Two folding arms need to click into place at both ends of their swing. Design the spring that does this for the pair; 300,000 a year.

Datum: midway between the hinge axes, which are at x ±21.4 mm; Y forward; z = 0 on the tops of the two fixing posts, at (±10.4, 14.7), which take 1.4 mm screws.

Each arm root carries a cam from z −4.3 to +0.5. On the side facing the datum, its surface is 6.45 mm from the hinge axis when the arm rests on a ramp, and 7.05 mm between the ramps. The open ramp rises at 30°.

Hold an open arm with at least 10 mN m, since its rotor turns it with 4.5. Expect a few thousand swings. The arms are already in place when the spring is lowered over them, top edge first. A circuit board lies behind y −2.6.

A few thousand deflections of about a millimetre suit acetal, and moulding makes both springs and their mount in one piece. The sideways pushes of the two arms then balance through the bar.

Each leaf is 11 mm long to its nose, 2.0 mm thick and 5.6 mm tall, so it covers the cam. The nose stands 6.0 mm from the hinge axis when free. It is bent 0.45 mm at rest and 1.05 mm between the ramps.

As a plain cantilever, the worst strain is 3 × 2.0 × 1.05 / (2 × 11²) = 2.6%. The bar also gives, which lowers it to about 1.7%. The same sum, with a modulus of 2,600 MPa, gives 10 N at rest and 10 × tan 30° × 6.45 = 37 mN m. The bar's give lowers that too, by about a third, to 25. But an arm always rests at one end or the other, so the leaves stay bent, and acetal under steady strain loses about half its force in 1,000 hours. Friction aside, that leaves about 12 mN m, against the 10 needed.

Leaves 1.6 mm thick, like the bar, would start at 15 mN m and keep about 7.5, which is 2.5 short. The 10 mN m still needs a test, on springs that have stood bent.

A 1.1 mm plate stiffens the bar and takes the screws. The noses are bevelled at the top to ride on to the cams.

CAD program (CadQuery, mm):

```python
"""Front spring. The origin is 11 mm ahead of the brief's datum and 1.1 mm above it, at the bar's rear face and the plate's top; the axes run the same way."""

import cadquery as cq

RIB_DRAFT = 0.6
RIB = 1.1
CLEAR_D = 1.6
HINGE_X = 21.4
NOSE_R = 0.6
NOSE_TIP_R = 6
NOSE_H = 1
SPRING_L, SPRING_T, SPRING_H, SPRING_PLATE, SPRING_SCREW = 11, 1.6, 5.6, 5.6, (10.4, 3.7)
LEAF_T = 2.0  # thicker than the bar's SPRING_T, so that enough hold is left when the acetal has relaxed
FAR = 100


def drafted(x0, x1, y0, y1, radius=0, draft=RIB_DRAFT):
    """An oblong that is straight through the plate's thickness and draws in below it."""
    sketch = cq.Sketch().rect(x1 - x0, y1 - y0)
    if radius:
        sketch = sketch.vertices().fillet(radius)
    base = cq.Workplane("XY", origin=((x0 + x1) / 2, (y0 + y1) / 2, -RIB)).placeSketch(sketch)
    return base.extrude(RIB).union(base.extrude(RIB - SPRING_H, taper=draft))


tip = HINGE_X - NOSE_TIP_R
outer, end = tip - NOSE_H, -SPRING_L - NOSE_R

plate = (
    cq.Workplane("XY", origin=(0, (0.5 + SPRING_PLATE) / 2, -RIB))
    .box(2 * outer, SPRING_PLATE - 0.5, RIB, centered=(True, True, False))
    .edges("|Z")
    .fillet(0.5)
)

# the bar and its two leaves
window = drafted(LEAF_T - outer, outer - LEAF_T, -2 * SPRING_L, 0, 0.8, -RIB_DRAFT)
frame = drafted(-outer, outer, end - 0.1, SPRING_T).cut(window)

# leads the nose on to the cam as the spring is lowered over the arms
lead = (
    cq.Workplane("XZ")
    .polyline([(tip, -RIB), (tip, 0), (outer, 0)])
    .close()
    .extrude(FAR, both=True)
)
nose = drafted(outer - 0.7, tip, end, end + 2 * NOSE_R, NOSE_R - 0.05).cut(lead)

screw_x, screw_y = SPRING_SCREW
spring = (
    plate.union(frame)
    .union(nose)
    .union(nose.mirror("YZ"))
    .copyWorkplane(cq.Workplane("XY"))
    .pushPoints([(screw_x, screw_y), (-screw_x, screw_y)])
    .hole(CLEAR_D)
)

result = spring
```
